Needed: 200,000 finger rests a year for the top of a spinning toy. The child presses a finger on it and the toy turns underneath, so it must run freely and feel comfortable.

Take the outer end face of its bearing as zero, with up toward the finger.
- Bearing: 6 mm outside, 2.5 mm long, from 0 to −2.5 mm. Its inner ring, 3.9 mm outside, is already fixed to the toy; this part may touch only the outer ring.
- A screw head, 3.6 mm across and 0.5 mm high, stands on the inner ring and turns against this part.
- Toy's lid below: a dome to radius 7 mm with its top at −3.4 mm, on it a cone round the bearing's post that narrows from radius 2.9 mm to 1.95 mm at −2.7 mm, screw heads at radius 13.3 mm up to −3.5 mm, edge at −4.0 mm.
- Cooling air enters the lid through holes on radius 9.2 mm, where a lamp also shows.
- Highest point: 3.5 mm at most.
- Load: 10 N along the axis.
- Colour: black.

The finger wants a broad, soft-edged face, and the lid below wants air and a view of its lamp. So the cap is a 30 mm wheel: a face hollowed by 1.1 mm, a rounded rim, and two rings of windows between eight spokes.

I mould it in black PP. Each spoke has a rib under it, about 0.7 mm wide, which makes the spoke 2.2 mm deep at the hub. If the whole 10 N sat at the windows' outer edge, each spoke would carry 1.25 N × 9.2 mm = 11.5 N mm, about 20 MPa, which PP stands.

The hub's pocket is 5.95 mm for a light press on the 6 mm ring, and a 0.1 mm bead snaps behind the ring. The bead is shallow enough to strip off the mould's core. Above the bearing a 5 mm recess clears the inner ring and leaves 0.3 mm over the screw head. The recess is closed on top, so the finger never touches the turning screw.

The part in build123d (millimetres):

```python
"""Cap. Its skirt's lower edge is on z = 0, with up toward the finger; the bearing's outer end face, the brief's zero, is at z = 2.7."""

import functools
import math
from build123d import *

CAP_R = 15
CAP_H = 5.3
CAP_DRAFT = 2
CAP_WALL = 1
CAP_ROUND = 0.9
CAP_EDGE = 0.3
CAP_DISH = (13.4, 1.1)  # radius, depth
CAP_WEB = 0.85
CAP_WINDOWS = [(5.4, 9), (10, 13.1)]
CAP_SPOKES = 8
CAP_SPOKE_W = 1
CAP_RIB = (0.7, 2.1)  # under each spoke: width and height of its lower edge
CAP_HUB_R = 3.9
CAP_RECESS = 5  # room for the screw's head
BEARING = (3, 6, 2.5)  # MR63ZZ: bore, outside, width
BEARING_GRIP = 0.05
BEARING_DEPTH = 2.6  # from the cap's face to the bearing
CAP_BEAD = (0.1, 0.4)  # snaps over the outer ring and strips from the mould: depth, length
WAFER_HEAD = (3.6, 0.5)  # diameter, height


def tan(angle):
    return math.tan(math.radians(angle))


def level(z):
    return Plane.XY.offset(z)


def dish_z(radius):
    """The cap's hollow face, above its open side."""
    rim, depth = CAP_DISH
    sphere = (rim**2 + depth**2) / (2 * depth)
    return CAP_H - depth + sphere - math.sqrt(sphere**2 - radius**2)


def finger_cap(height):
    """Its face is on z = CAP_H, and its skirt ends this far under it."""
    edge = CAP_H - height
    seat, seat_top = (BEARING[1] - BEARING_GRIP) / 2, CAP_H - BEARING_DEPTH
    rim, recess, lean = CAP_DISH[0], CAP_RECESS / 2, tan(CAP_DRAFT)
    skirt, under = CAP_R - CAP_WALL, CAP_H - CAP_WEB
    ring, bead = seat_top - BEARING[2], seat - CAP_BEAD[0]  # the bearing's inner face; the bead behind its chamfer
    mouth, roof = ring - CAP_BEAD[1], seat_top + WAFER_HEAD[1] + 0.3
    with BuildPart() as rib:
        start, end, low = CAP_HUB_R - 0.4, skirt + 0.2, CAP_RIB[1]
        with BuildSketch(Plane.XZ):
            Polygon((start, low), (end, low), (end, CAP_H - CAP_WEB / 2), (start, dish_z(start) - CAP_WEB + 0.1), align=None)
        extrude(amount=CAP_SPOKE_W, both=True)
        with BuildSketch(Plane.YZ):
            half, grown = CAP_RIB[0] / 2, (CAP_H - low) * tan(1)
            Polygon((-half, low), (half, low), (half + grown, CAP_H), (-half - grown, CAP_H), align=None)
        extrude(amount=CAP_R, both=True, mode=Mode.INTERSECT)
    with BuildPart() as cap:
        with BuildSketch(Plane.XZ) as profile:
            with BuildLine():
                face = ThreePointArc(*[(r, dish_z(r)) for r in (recess, rim / 2, rim)])
                back = ThreePointArc(*[(r, dish_z(r) - CAP_WEB) for r in (CAP_HUB_R + 0.06, rim / 2, rim)])
                Polyline(face @ 1, (CAP_R - CAP_H * lean, CAP_H), (CAP_R - edge * lean, edge), (skirt - edge * lean, edge), (skirt - under * lean, under), back @ 1)
                Polyline(back @ 0, (CAP_HUB_R, mouth), (seat + 0.15, mouth), (bead, ring - 0.1), (bead, ring - 0.03), (seat, ring + 0.07), (seat, seat_top), (recess, seat_top),
                         (recess, roof), (0, roof), (0, dish_z(recess)), face @ 0)
            make_face()
            fillet(profile.vertices().sort_by_distance((CAP_R, CAP_H))[0], CAP_ROUND)
            fillet(profile.vertices().sort_by_distance((CAP_R, edge))[0], CAP_EDGE)
        revolve(axis=Axis.Z)
        with BuildSketch(level(seat_top)) as windows:
            for inner, outer in reversed(CAP_WINDOWS):
                Circle(outer)
                Circle(inner, mode=Mode.SUBTRACT)
            with PolarLocations(0, CAP_SPOKES):
                Rectangle(CAP_R, CAP_SPOKE_W, align=(Align.MIN, Align.CENTER), mode=Mode.SUBTRACT)
            fillet(windows.vertices(), 0.4)
        extrude(amount=CAP_H, mode=Mode.SUBTRACT)
        with PolarLocations(0, CAP_SPOKES):
            add(rib.part)
    return cap.part


@functools.cache
def make_cap():
    return finger_cap(CAP_H)


result = make_cap()
```
